This is the visible upper front of an outdoor wall charger. It hides a sealed lid and frames a status light. Heights run from the case's lower edge, x from its middle, depths from the lid's face.

- The lid's face is 221 mm wide (219.5 at height 127) and ends at height 349.5, with 21 mm corners. Its ribs are 4 mm high.
- Two lid hooks, 15 mm wide, at x ±55: tips at height 347.8, depth 3.3 to 5.6.
- Two lid bosses at x ±85, height 120, top at depth 8, piloted for 3.5 mm screws.
- Light bar, 52 × 7 mm, at height 188, front at depth 25, with a 59 × 14 mm flange 3 mm behind that.
- Light pipe on the lid, behind the bar: five fingers with tips at depth 20. Pockets in the bar, with floors at depth 23.5, let them in.
- A lower cover meets it at height 127 and hides everything below. Its tongues carry two beads, 8 mm long, at x ±66, height 130.5, top at depth 21.7.
- No visible screws. 5 J blow, sun, 50 °C, flame-retardant.
- 20,000 a year.

A 5 J blow and a flame rating point to polycarbonate V0, injection moulded with a 3 mm wall. Its inside stands 17 to 18 mm clear of the lid's ribs, so the front can flex under a blow before it touches them. At the light there is less room: the bar meets the light pipe after 3.5 mm. Stopping 5 J in that distance takes 1.4 kN on average, and the 3 mm front yields at a fraction of it, so the 5 J blow there also loads the pipe and the lid. Strike the light on a closed charger, then check the bar, the pipe's glue and the lid for cracks and leaks.

The skirt follows the lid's outline and leans in by 4°, which lets the mould's core draw. At the top, two blind slots, 17 × 3 mm, take the lid's hooks. They leave about 1 mm of skin outside, so nothing shows. Each slot is an undercut and needs a lifter in the core.

At the bottom, two ears 2.5 mm thick reach below the joint onto the lid's bosses. Their 3.9 mm holes take the screws, and the lower cover hides them.

Two shallow dents inside the lower edge receive the lower cover's beads, which enter by about 0.4 mm. The light's opening is 52.3 × 7.3 mm at the back, about 0.13 mm clear of the bar a side.

The part in CadQuery (millimetres):

```python
"""Upper cover. x runs from the case's middle, y up from its lower edge, z forward from its back; the lid's face is at z = 85."""

from math import radians, tan
import cadquery as cq

WIDTH, HEIGHT, CORNER = 230, 354, 25
WAIST, FOOT, SAG = 210, 216, 3.5  # the sides close in below the waist; the lower edge is bowed
WALL = 3
LID_TOP = 85
FRONT = 110
BORDER, SEAM, SKIRT_DRAFT = 4.5, 127, 4
FALL, DROP = 180, 9  # below FALL the front curves back
CREASE, CREASE_FOOT, FACET = 121, 76, 28
BAR_Y = 188
BAR_L = 52
BAR_W = 7
HOOKS, HOOK_Z = [(x, HEIGHT - BORDER - WALL) for x in (-55, 55)], LID_TOP + 3
EARS, EAR_Z, EAR_TOP = [(-85, SEAM - 7), (85, SEAM - 7)], 93, 95.5
TONGUES = [(x, SEAM) for x in (-66, 0, 66)]
TONGUE_Z = 105.9
BEADS, BEAD_TOP = [(x, y + 3.5) for x, y in TONGUES if x], TONGUE_Z + 0.8


def pegs(spots, d, tip, root, draft=0.6):
    """Drafted bosses or cored holes: d across at the tip, wider toward the root."""
    height = tip - root
    return (
        cq.Workplane("XY", origin=(0, 0, root))
        .pushPoints(spots)
        .circle(d / 2 + height * tan(radians(draft)))
        .extrude(height, taper=draft)
    )


def pads(spots, length, width, tip, root, draft=0.7):
    """Drafted ribs, lugs or pockets: length by width at the tip, wider toward the root."""
    more = 2 * abs(tip - root) * tan(radians(draft))
    pad = (
        cq.Workplane("XY", origin=(0, 0, root))
        .rect(length + more, width + more)
        .workplane(offset=tip - root)
        .rect(length, width)
        .loft(ruled=True)
        .val()
    )
    return cq.Workplane("XY").pushPoints(spots).eachpoint(lambda loc: pad.moved(loc))


def outline(z, inset=0, border=0):
    """The case seen from the front, moved in by inset. The border narrows toward the lower edge."""
    half, foot, top, low = WIDTH / 2 - inset - border, FOOT / 2 - inset - border / 2, HEIGHT - inset - border, inset + border / 5

    def at(x, y):
        return cq.Vector(x, y, z)

    down = cq.Vector(0, -1, 0)
    face = cq.Face.makeFromWires(cq.Wire.assembleEdges([
        cq.Edge.makeLine(at(-half, WAIST), at(-half, top)),
        cq.Edge.makeLine(at(-half, top), at(half, top)),
        cq.Edge.makeLine(at(half, top), at(half, WAIST)),
        cq.Edge.makeTangentArc(at(half, WAIST), down, at(foot, low + SAG)),
        cq.Edge.makeThreePointArc(at(foot, low + SAG), at(0, low), at(-foot, low + SAG)),
        cq.Edge.makeTangentArc(at(-half, WAIST), down, at(-foot, low + SAG)),
    ]))
    corners = [v for v in face.Vertices() if abs(v.Center().y - WAIST) > 1]
    return face.fillet2D(CORNER - inset - border * 0.8, corners).outerWire()


def slab(z0, z1, inset, draft, border=0):
    """The outline drawn from z0 to z1, narrowing by the draft."""
    return cq.Solid.makeLoft([outline(z, inset + abs(z - z0) * tan(radians(draft)), border) for z in (z0, z1)], True)


def cover_form(inset):
    """Both covers as one solid, moved in by inset: a flat front that falls back between two widening facets."""
    def section(y):
        t = 1 - y / FALL
        z, x = FRONT - inset - DROP * t * t, CREASE + (CREASE_FOOT - CREASE) * t - inset / 4
        low = z - 60 * tan(radians(FACET))
        points = [cq.Vector(*p) for p in ((x + 60, y, low), (x, y, z), (-x, y, z), (-x - 60, y, low))]
        face = cq.Face.makeFromWires(cq.Wire.makePolygon(points, close=True))
        return face.fillet2D(40 - inset, [v for v in face.Vertices() if v.Center().z > low + 1]).outerWire()

    falling = cq.Solid.makeLoft([section(FALL * k / 4) for k in range(5)])
    flat = cq.Solid.extrudeLinear(section(FALL), [], cq.Vector(0, HEIGHT - FALL, 0))
    form = (
        cq.Workplane(obj=falling)
        .union(cq.Workplane(obj=flat))
        .intersect(cq.Workplane(obj=slab(LID_TOP, FRONT + 5, inset, SKIRT_DRAFT, BORDER)))
    )
    if not inset:
        skirt = form.faces().filter(lambda f: abs(f.normalAt().z) < 0.2).edges().vals()
        crown = form.faces().filter(lambda f: f.normalAt().z > 0.5).edges().vals()
        form = form.newObject([e for e in skirt if any(e.isSame(c) for c in crown)]).fillet(2)
    return form


seam = cq.Plane(origin=(0, SEAM + 0.1, LID_TOP), xDir=(1, 0, 0), normal=(0, 1, -tan(radians(1))))
above_seam = cq.Workplane(seam).rect(400, 400).extrude(400)

bar_slot = (
    cq.Workplane("XY", origin=(0, BAR_Y, FRONT - WALL - 1))
    .slot2D(BAR_L + 0.3, BAR_W + 0.3)
    .extrude(WALL + 2, taper=1)
)

cover = (
    cover_form(0)
    .cut(cover_form(WALL))
    .cut(bar_slot)
    .cut(pads(HOOKS, 17, 3, HOOK_Z + 3, HOOK_Z, 0))  # slots for the lid's hooks
    .union(pads([(x, SEAM + 1) for x, _ in EARS], 14, 3, EAR_Z, FRONT - WALL))  # ears, hidden by the lower cover
    .intersect(above_seam)
    .union(pads([(x, SEAM - 5.5) for x, _ in EARS], 14, 14, EAR_Z, EAR_TOP))
    .cut(pegs(EARS, 3.9, EAR_TOP, EAR_Z))
    .cut(pads(BEADS, 9, 0.6, BEAD_TOP + 0.2, TONGUE_Z, 50))
)

result = cover
```
